At the end of a rotary table's reducer, a pair of gears runs in oil outside the housing and needs enclosing. Depths are from the housing's end face, y from the table axis. A 62.5 mm wheel at y 10 reaches 30 mm out, and its 21 mm locknut and thread 38.6 mm. A 32.5 mm pinion at y 55 reaches 31.3 mm, and its shaft 34.5 mm. An oil gallery at y −46 to −14.5, 36 mm high, must be covered too. The housing offers M5 threads at (y, z) = (−50, ±18), (−33, ±23.5), (−16, ±35.5), (39, ±35.5) and (85, ±18), and 5 mm dowels at (55, ±29). A gasket 0.4 mm thick when pressed lies between. The base plate is 42.5 mm below the shafts. Yearly need: 2,000, with no load but the oil.

With no bearing to carry, the cover can be a thin shell, and 2,000 a year suits a die casting in A380. The dome follows the two gears with a 3 mm wall. Its room is 33.5 mm in radius round the wheel and 21 mm round the pinion, and after the 2° draft the wheel still clears the wall by 1.2 mm.

The main floor is 31.5 mm deep, just 0.6 mm beyond the pinion's hub. Two 26 mm reliefs go deeper, to 40 mm for the locknut and 35.5 mm for the shaft's end, so the whole dome need not be that deep.

The 4.5 mm flange stretches to y −56 to close the part of the gallery that lies outside the dome, and stops 41 mm below the shafts, 1.5 mm above the base plate. Its joint face is milled, and the screw and dowel holes are made in the same set-up.

CAD program (CadQuery, mm):

```python
"""End cover. x is the brief's y, and y the height from the shafts; z runs outward from the cover's joint face, 0.4 mm off the housing's end face."""

import math
import cadquery as cq

INPUT_Y = 55  # motor and input shaft
PINION_Y = 10  # the wheel's shaft, named after another pinion at its inner end
CLEAR = {5: 5.5, 6: 6.6, 8: 9}
LUG_Z = 18
BLEND = 0.9
STOCK = 0.5  # on the machined faces of the die castings
DRAFT = 3
DEEP_DRAFT = 2
POCKET_R, POCKET_FOOT = 3, 1.5
CAP_T = 4.5
CAP_OUTLINE = ((-56, 29), (-33, 29), (-20, 41), (52, 41), (68, 29), (91, 29))  # y, z of the upper half
CAP_SCREWS = [(y, s * z) for y, z in ((-50, LUG_Z), (-33, 23.5), (-16, 35.5), (39, 35.5), (85, LUG_Z)) for s in (1, -1)]
CAP_PINS = [(INPUT_Y, s * 29) for s in (1, -1)]
PIN_D = 5
CAP_ROOMS, CAP_ROOM, CAP_WALL = (33.5, 21), 31.5, 3  # radii round wheel and pinion, depth, wall
CAP_RELIEF_D, CAP_RELIEFS = 26, (40, 35.5)  # room for the two shaft ends, and its depth
TIGHT = 0.01


def both_halves(upper):
    return [*((y, -z) for y, z in upper), *reversed(upper)]


def drafted(outline, depth, draft, foot):
    """A core: the outline drawn in along its normal, with rounded edges at its tip."""
    return outline.extrude(depth, taper=draft).faces(">Z").edges().fillet(foot)


SHAFT_YS = (PINION_Y, INPUT_Y)


def round_both_gears(z, grow=0):
    """The outline that wraps the helical wheel and its pinion."""
    big, small = (r + grow for r in CAP_ROOMS)
    touch = math.acos((big - small) / (INPUT_Y - PINION_Y))
    c, s = math.cos(touch), math.sin(touch)
    return (
        cq.Workplane("XY", origin=(0, 0, z))
        .moveTo(INPUT_Y + small * c, -small * s)
        .threePointArc((INPUT_Y + small, 0), (INPUT_Y + small * c, small * s))
        .lineTo(PINION_Y + big * c, big * s)
        .threePointArc((PINION_Y - big, 0), (PINION_Y + big * c, -big * s))
        .close()
    )


def cap_outline():
    points = both_halves(CAP_OUTLINE)
    return cq.Sketch().polygon([*points, points[0]]).vertices().fillet(POCKET_R)


def end_cover_skin():
    top, hub = CAP_ROOM + CAP_WALL, CAP_RELIEF_D / 2 + CAP_WALL
    flange = cq.Workplane("XY", origin=(0, 0, -STOCK)).placeSketch(cap_outline()).extrude(CAP_T + STOCK, taper=DRAFT)
    dome = drafted(round_both_gears(CAP_T, CAP_WALL), top - CAP_T, DEEP_DRAFT, POCKET_R)
    # the flange's outer face lies between the joint face and the dome's top
    skin = flange.union(dome).faces("|Z").faces(">Z[1]").edges().fillet(BLEND)
    for y, deep in zip(SHAFT_YS, CAP_RELIEFS):
        high = deep + CAP_WALL
        skin = skin.union(drafted(cq.Workplane("XY", origin=(y, 0, top)).circle(hub), high - top, DRAFT, POCKET_FOOT))
    hub_feet = cq.selectors.BoxSelector(
        (PINION_Y - hub - 1, -hub - 1, top - 0.1),
        (INPUT_Y + hub + 1, hub + 1, top + 0.1),
        boundingbox=True,
    )
    return skin.edges(hub_feet).fillet(BLEND)


def end_cover_core():
    core = drafted(round_both_gears(-STOCK), CAP_ROOM + STOCK, DEEP_DRAFT, BLEND)
    for y, deep in zip(SHAFT_YS, CAP_RELIEFS):
        relief = cq.Workplane("XY", origin=(y, 0, CAP_ROOM)).circle(CAP_RELIEF_D / 2)
        core = core.union(drafted(relief, deep - CAP_ROOM, DRAFT, BLEND))
    return core


skin, core = end_cover_skin(), end_cover_core()
machined_off = cq.Workplane("XY").rect(400, 400).extrude(-10)
cover = (
    skin.cut(core)
    .cut(machined_off)
    .copyWorkplane(cq.Workplane("XY", origin=(0, 0, CAP_ROOM)))
    .pushPoints(CAP_SCREWS)
    .hole(CLEAR[5])
    .pushPoints(CAP_PINS)
    .hole(PIN_D + 2 * TIGHT)
)

result = cover
```
